A robot arm's own cables and air enter through an opening at the back of its cast base. This part closes the opening and carries the connectors. Positions are (x, z) in mm from the base's centre line and the underside of its foot.

- The cast rim reaches from z = 11, where it ends at x = ±119, to z = 191, where it ends at x = ±115. The opening in it spans x = ±95 and z = 38 to 171. It has M5 threads at x = -104, 0 and 104 for z = 29 and 180, and at x = ±104 for z = 104.5. A foam gasket lies between.
- Power socket at (-72, 108): insert 34 x 84, four M4 screws on 32 x 103. It carries 200 V, and its metal housing is earthed. Signal socket at (-12, 108): insert 34 x 51, screws on 32 x 70.
- Battery box outside at (52, 108): two M4 screws 80 apart upright, lead at (30, 108).
- Circuit board inside, behind the battery box: four M3 standoffs on 66 x 100.
- M8 air coupling at (52, 47).
- Splashes and dust; 1,500 a year.

Everything here mounts on one plane, so the part can be a flat plate with no bends. I laser-cut it from 2.5 mm DC01 sheet and paint it. At 1,500 a year a punching tool for this many openings has little to gain, and a connector can be changed by editing the cutting file.

The plate is 224 x 167 mm with 5 mm corners, which keeps it inside the cast rim all round. Eight 5.5 mm holes take the rim screws. The longest span between neighbours is 104 mm, and 2.5 mm of steel has to stay flat enough there to press the foam.

The socket windows are 35 x 85 and 35 x 52 mm, 0.5 mm clear of the inserts all round. The socket housings cover these edges from outside. The battery lead gets a 12 mm hole, the air coupling 9 mm, and the M4 and M3 screws 4.5 and 3.4 mm.

Painted all over and lying on foam, the plate would have no sure path to earth, and a loose 200 V core could make it live. So before painting I mask a 10 mm circle on the inner face round each of the power socket's four screw holes, and the 7 mm screw heads bond the plate to the earthed housing. I mask the four standoff holes in the same way, because the cable screens are earthed there. All eight circles lie inside the gasket, where no splashes reach the bare steel.

The part in CadQuery (millimetres):

```python
"""Connector panel, drawn lying flat: x is the brief's x, and y is the brief's z.

z = 0 is the outer face, and the thickness runs inward. Seen from outside, x runs to the left.
"""

import cadquery as cq

CLEAR = {3: 3.4, 4: 4.5, 5: 5.5, 6: 6.6, 8: 9, 10: 11, 12: 13.5, 16: 18}  # ISO 273


def grid(us, vs):
    return [(u, v) for u in us for v in vs]


PANEL_T = 2.5
PANEL_Y = 112
PANEL_Z = (21, 188)
PANEL_HOLES = grid((-104, 0, 104), (29, 180)) + grid((-104, 104), (104.5,))
POWER_AT, SIGNAL_AT, BATTERY_AT, AIR_INLET = (-72, 108), (-12, 108), (52, 108), (52, 47)
POWER_SOCKET, SIGNAL_SOCKET, BATTERY_HOLES = 103, 70, [(0, -40), (0, 40)]  # hole pitch of the housings, sizes 16 B and 6 B
BOARD_HOLES = grid((-33, 33), (-50, 50))


def shifted(places, by):
    return [(u + by[0], v + by[1]) for u, v in places]


PLATE_R = 5


def socket_holes(pitch):
    return grid((-16, 16), (-pitch / 2, pitch / 2))


def socket_insert(pitch):
    return 34, pitch - 19


PANEL_SOCKETS = [(POWER_SOCKET, POWER_AT), (SIGNAL_SOCKET, SIGNAL_AT)]
BATTERY_LEAD = (BATTERY_AT[0] - 22, BATTERY_AT[1])
# for earthing, the inner face is masked from the paint, 10 mm across, round the power socket's four screw holes and the four standoff holes
PANEL_BORES = [(CLEAR[5], PANEL_HOLES), (CLEAR[3], shifted(BOARD_HOLES, BATTERY_AT)), (12, [BATTERY_LEAD]), (CLEAR[8], [AIR_INLET]),
               (CLEAR[4], [hole for pitch, p in PANEL_SOCKETS for hole in shifted(socket_holes(pitch), p)] + shifted(BATTERY_HOLES, BATTERY_AT))]

panel = (
    cq.Workplane("XY")
    .center(0, sum(PANEL_Z) / 2)
    .rect(2 * PANEL_Y, PANEL_Z[1] - PANEL_Z[0])
    .extrude(PANEL_T)
    .edges("|Z")
    .fillet(PLATE_R)
)

for pitch, p in PANEL_SOCKETS:
    width, height = socket_insert(pitch)
    window = (
        cq.Workplane("XY")
        .center(*p)
        .rect(width + 2 * 0.5, height + 2 * 0.5)
        .extrude(PANEL_T)
        .edges("|Z")
        .fillet(2)
    )
    panel = panel.cut(window)

for d, places in PANEL_BORES:
    panel = panel.faces(">Z").workplane(origin=(0, 0, 0)).pushPoints(places).hole(d)

result = panel
```
